We need the cover that closes a corner of a delivery robot's base round a sprung wheel's suspension. Eighty a year.

Measure from the base's middle, x across, y to the end, z above ground. This corner is at -x, +y. The floor plate lies at z 82 to 87, the deck's underside at 370. Screws come up through the floor at (-107, 309) and (-197, 312), and down through the deck at (-107, 309).

The flat end cover stands at y 318 and stops at x -100. The side cover's wing ends at (-186, 282). The body begins at z 333. Only its chin comes lower: it slopes down to z 287, 0.5 mm outside the end cover, and is fitted later.

The suspension reaches out through the cover to x -253, between y 284 and 336 and z 122 to 275. It is fitted first, so the cover slides on diagonally from outside. A spring 32 across stands at (-136, 310) and its rod runs up to the deck. The rod is there first; the spring and its collar are lowered over it once the cover is on. Then the wheel housing comes in from above. Its own collar, 2 mm thick, stands round the rod from z 332.3 up to the deck, with its outer faces at x -158.5 and y 328.2.

Expect spray, grit and kicks.

The cover has to join two flat covers, wrap a projecting mechanism and still slide on over it. At 80 a year I print it in PA12 powder, so the folded shape, lid and screw bosses are one piece without a mould.

The wall is 3 mm. It runs from the end cover out to a point at (-169, 361), back to (-214, 311), and in to the side cover's wing. A radius of 25 eases it out of the end cover's plane.

The window starts at x -150 and is open from z 118 to 278. That leaves 4 mm below the suspension's arm and 3 above its top screw, and bands of 36 and 54 mm keep the cover in one piece.

The lid at z 332 stays 1 mm under the body. It covers only the outer part, so spring and rod pass freely. The bosses are 13 across with 3.3 mm pilots for tapping screws, and the inner upper one rises to the deck. A 0.6 mm groove runs round the foot.

The model, in CadQuery:

```python
"""Mirrored horn cover."""

import cadquery as cq

HOUSING_END = 328.2
HOUSING_T = 2
PLATE_T = 5
SHEET_T = 1.2
FLOOR_Z = 82
DECK_Z = 370
FLOOR_TOP = FLOOR_Z + PLATE_T
BASE_X, BASE_END, END_COVER_X = 160, 318, 100
HORN = [(112, BASE_END), (169, 361), (214, 311), (187, 283)]
HORN_TOP, HORN_BLEND, WINDOW_X, WINDOW_Z0, WINDOW_Z1 = 332, 25, 150, 118, 278
HORN_SCREWS = [(107, 309), (197, 312)]
HORN_SEAM_Z, HORN_SEAM = 88, 0.6
SIDE_BEND_Y = 256
WALL, SEAM = 3, 0.3
PILOT = {2.9: 2.3, 4.2: 3.3}  # for tapping screws in PA12
Z = cq.Vector(0, 0, 1)


def outline(corners):
    """A sketch through corners (u, v, radius), sharp where the radius is 0."""
    points = [cq.Vector(u, v, 0) for u, v, _ in corners]
    sketch = cq.Sketch().face(cq.Wire.makePolygon(points, close=True))
    for u, v, radius in corners:
        if radius:
            sketch = sketch.vertices(cq.selectors.NearestToPointSelector((u, v, 0))).fillet(radius).reset()
    return sketch


def folded(line, thickness, radius):
    """The section of a sheet whose face runs along line, with its metal on the left; a point may name its own inner radius."""
    points = [cq.Vector(p[0], p[1], 0) for p in line]
    radii = [p[2] if len(p) == 3 else radius for p in line]
    ways = [(b - a).normalized() for a, b in zip(points, points[1:])]
    face, back = [], []
    for point, r, before, after in zip(points, radii, ways[:1] + ways, ways + ways[-1:]):
        turn = before.cross(after).z
        inner = point + Z.cross(before + after) * (thickness / (1 + before.dot(after)))
        bent = abs(turn) > 1e-6
        face.append((point.x, point.y, r + thickness * (turn > 0) if bent else 0))
        back.append((inner.x, inner.y, r + thickness * (turn < 0) if bent else 0))
    return outline(face + back[::-1])


def level(z):
    """A workplane across z, in the frame of the part."""
    return cq.Workplane("XY", origin=(0, 0, z))


def block(x0, x1, y0, y1, z0, z1):
    return cq.Workplane("XY", origin=(x0, y0, z0)).box(x1 - x0, y1 - y0, z1 - z0, centered=False)


HOUSING_SIDE = BASE_X - SHEET_T - SEAM


def make_horn_cover():
    """The cover round a suspension module, at the base's +x, +y corner."""
    (root_x, root_y), tip, heel, end = HORN
    face = [(end[0] + 0.5, end[1] + 0.5), heel, tip, (root_x, root_y, HORN_BLEND), (END_COVER_X, root_y)]
    lid_x, lid_y = HOUSING_SIDE - HOUSING_T, HOUSING_END - HOUSING_T + SEAM  # the lid reaches under the wheel housing's collar
    lid = [(root_x + 14, lid_y), (lid_x, lid_y), (lid_x, SIDE_BEND_Y), (HOUSING_SIDE, SIDE_BEND_Y), (HOUSING_SIDE, SIDE_BEND_Y + 1), (end[0] - 2.5, end[1] + 0.5),
           (end[0] + 1, end[1] + 3), (heel[0] - 3, heel[1]), (tip[0], tip[1] - 3)]

    cover = level(FLOOR_Z).placeSketch(folded(face, WALL, 4)).extrude(HORN_TOP - FLOOR_Z)
    seam = level(HORN_SEAM_Z).placeSketch(folded(face, HORN_SEAM, 4 + WALL - HORN_SEAM)).extrude(HORN_SEAM)
    window = block(WINDOW_X, WINDOW_X + 120, 250, 380, WINDOW_Z0, WINDOW_Z1).edges("|Y").fillet(8)
    cover = (
        cover.cut(seam)
        .union(level(HORN_TOP - WALL).polyline(lid).close().extrude(WALL))
        .cut(window)
    )

    cover = cover.union(level(FLOOR_TOP).pushPoints(HORN_SCREWS).circle(13 / 2).extrude(16))
    x, y = HORN_SCREWS[1]
    rib = [(x, y - 5), (heel[0] - 6, heel[1] - 4), (heel[0] - 6, heel[1] + 4), (x, y + 5)]
    cover = cover.union(level(FLOOR_TOP).polyline(rib).close().extrude(16))

    x, y = HORN_SCREWS[0]
    cover = cover.union(level(DECK_Z).center(x, y).circle(13 / 2).extrude(-(DECK_Z - HORN_TOP + 30)))
    for z in (FLOOR_TOP, HORN_TOP - 16):
        cover = cover.union(block(x - 4, x + 4, y, root_y - 1, z, z + 16))

    return (
        cover
        .cut(level(FLOOR_TOP).pushPoints(HORN_SCREWS).circle(PILOT[4.2] / 2).extrude(14))
        .cut(level(DECK_Z).center(x, y).circle(PILOT[4.2] / 2).extrude(-14))
    )


piece = make_horn_cover()

result = piece.mirror("YZ")
```
